The hand is the last link of the robot's wrist. It swings 115° each way in a fork and holds the reducer that spins the torch.

The datum is where the bend and spin axes cross. The fork's slot is 66 wide, and its stop buffers come within 63 behind. On one side, the bend reducer's output ring, 90 across and 12 thick, seats 13 from the middle plane with eight M4 on an 82 circle. On the other, a bearing of 42 × 7 ends 32 from that plane.

The spin reducer bolts to a face 84 ahead. Its body is 60 across and goes in 20 deep; its flange is 80 across, with six M4 on a 70 circle, three on each side at 45° steps. Behind it, a bearing sleeve needs a 22 bore up to 50 ahead and a 50 pocket from there. Bevel gears turn in the middle, in a space 38 across that must hold grease.

Peak torques are 51 N m in bend and 34 in spin. Quantity: 200 a year.

Bores from three sides must meet on two crossing axes, or the bevel gears run badly. I mill the hand from a block of aluminium 6061-T6 and finish each side in one set-up. At 200 a year, that also saves a pattern.

The body is 64 thick, which leaves 1 mm on each side in the slot. Round the bend axis it has a radius of 52: 7 mm of wall round the 90 bore, and, with the wrist straight, 11 mm to the plane where the buffers end. The neck reaches 84 ahead and is rounded to 80, like the reducer's flange.

The weak place is the neck. With a 60 bore in 64 of thickness, only 2 mm remain on the two flat sides. The reducer's six screws therefore sit in the two thick sides, and its steel body fills the bore.

Two threaded ports on the rear, 90° apart, let grease in and out. Reamed 5 mm holes mark the zero of both axes. The piece is tumbled.

CAD program (CadQuery, mm):

```python
"""Hand."""

import math
import cadquery as cq

PRESS = 0.04
LEAD = 0.5
ZERO_D, ZERO_DEPTH = 5, 5  # a pair of reamed holes lines up at the zero of each axis: at axis 5 (bend) a pin goes through the fork's cheek into the hand, and at axis 6 (spin) a gauge with two pins bridges the pair
PITCH = {4: 0.7, 6: 1}
HAND_BEARING_D, HAND_BEARING_WIDTH = 42, 7
GREASE_PLUG = 6
BEND_D = 90
BEND_PCD = 82
BEND_FLOOR = 13
SPIN_BODY = 60
SPIN_DEPTH = 20
SPIN_PCD = 70
BEND_ZERO_X = -45
BARREL_R, HAND_W, HAND_NECK_D, HAND_NECK, HAND_SHOULDER, HAND_ROOM, HAND_SLEEVE_D, HAND_FILLET = 52, 64, 80, 84, 54, 38, 22, 12
HAND_FLOOR = 50
HAND_POCKET = 50
HAND_SEAT = HAND_BEARING_D - PRESS / 2
SPIN_ZERO_X = -62
SPIN_BACK = HAND_NECK - SPIN_DEPTH

ORIGIN, X, Y, Z = (0, 0, 0), (1, 0, 0), (0, 1, 0), (0, 0, 1)


def polar(r, degrees):
    return r * math.cos(math.radians(degrees)), r * math.sin(math.radians(degrees))


def turned(profile):
    """Revolves a half section (r, z) about z."""
    return cq.Workplane("XZ").polyline(profile).close().revolve(360, (0, 0, 0), (0, 1, 0))


def stepped_bore(*steps):
    """What a bore takes out: (diameter, mouth, floor) for each step, with a lead-in at each mouth."""
    profile = [(0, steps[0][1])]
    for d, mouth, floor in steps:
        profile += [(d / 2 + LEAD, mouth), (d / 2, mouth - LEAD), (d / 2, floor)]
    return turned(profile + [(0, steps[-1][2])])


def threaded_hole(thread, tapped, core, depth, tip=0):
    """A tapped hole with its mouth at the origin and z pointing out of the metal."""
    return turned([
        (0, 0), (thread / 2, 0), (thread / 2, -tapped),
        (core / 2, -tapped), (core / 2, -depth), (0, -depth - tip),
    ])


# barrel and neck
hand = (
    cq.Workplane("XY")
    .circle(BARREL_R)
    .extrude(HAND_W / 2, both=True)
    .union(
        cq.Workplane("XY")
        .box(HAND_NECK, HAND_NECK_D, HAND_W)
        .translate((-HAND_NECK / 2, 0, 0))
    )
    .edges("|Z")
    .edges(cq.selectors.BoxSelector((-BARREL_R, -BARREL_R, -1), (-1, BARREL_R, 1)))
    .fillet(HAND_FILLET)
)
hand = hand.cut(
    cq.Workplane("YZ", origin=(-HAND_NECK, 0, 0))
    .circle(HAND_NECK_D)
    .circle(HAND_NECK_D / 2)
    .extrude(HAND_NECK - HAND_SHOULDER)
)

# bores
hand = (
    hand
    .cut(stepped_bore((BEND_D, HAND_W / 2, BEND_FLOOR)))
    .cut(
        stepped_bore((HAND_SEAT, HAND_W / 2, HAND_W / 2 - HAND_BEARING_WIDTH))
        .rotate(ORIGIN, X, 180)
    )
    .cut(cq.Workplane("XY").circle(HAND_ROOM / 2).extrude(HAND_W / 2, both=True))
    .cut(
        stepped_bore(
            (SPIN_BODY, HAND_NECK, SPIN_BACK - LEAD),
            (HAND_POCKET, SPIN_BACK - LEAD, HAND_FLOOR),
            (HAND_SLEEVE_D, HAND_FLOOR, 0),
        ).rotate(ORIGIN, Y, -90)
    )
)

# screws of the bend and spin drives
M4_CORE = 3.3
m4 = threaded_hole(4, 10, M4_CORE, 10 + 3 * PITCH[4], 0.3 * M4_CORE).val()
bend_taps = (
    cq.Workplane("XY", origin=(0, 0, BEND_FLOOR))
    .polarArray(BEND_PCD / 2, 22.5, 360, 8)
    .eachpoint(lambda loc: m4.moved(loc), True)
)
spin_taps = (
    cq.Workplane(cq.Plane(origin=(-HAND_NECK, 0, 0), xDir=(0, 0, 1), normal=(-1, 0, 0)))
    .pushPoints([polar(SPIN_PCD / 2, side + a) for side in (90, 270) for a in (-45, 0, 45)])
    .eachpoint(lambda loc: m4.moved(loc), True)
)
hand = hand.cut(bend_taps).cut(spin_taps)

# grease for the mitre gears in the hand, in and out
port = (
    threaded_hole(
        GREASE_PLUG,
        GREASE_PLUG + 1.5 * PITCH[GREASE_PLUG],
        GREASE_PLUG - PITCH[GREASE_PLUG],
        BARREL_R - HAND_ROOM / 2 + 0.5,
    )
    .rotate(ORIGIN, Y, 90)
    .translate((BARREL_R, 0, 0))
)
for a in (-45, 45):
    hand = hand.cut(port.rotate(ORIGIN, Z, a))

# zero marks of axes 5 and 6
zero_hole = turned([
    (0, 0), (ZERO_D / 2, 0), (ZERO_D / 2, -ZERO_DEPTH), (0, -ZERO_DEPTH - 0.3 * ZERO_D),
])
hand = hand.cut(zero_hole.rotate(ORIGIN, X, 180).translate((BEND_ZERO_X, 0, -HAND_W / 2)))
hand = hand.cut(zero_hole.rotate(ORIGIN, X, -90).translate((SPIN_ZERO_X, HAND_NECK_D / 2, 0)))

result = hand
```
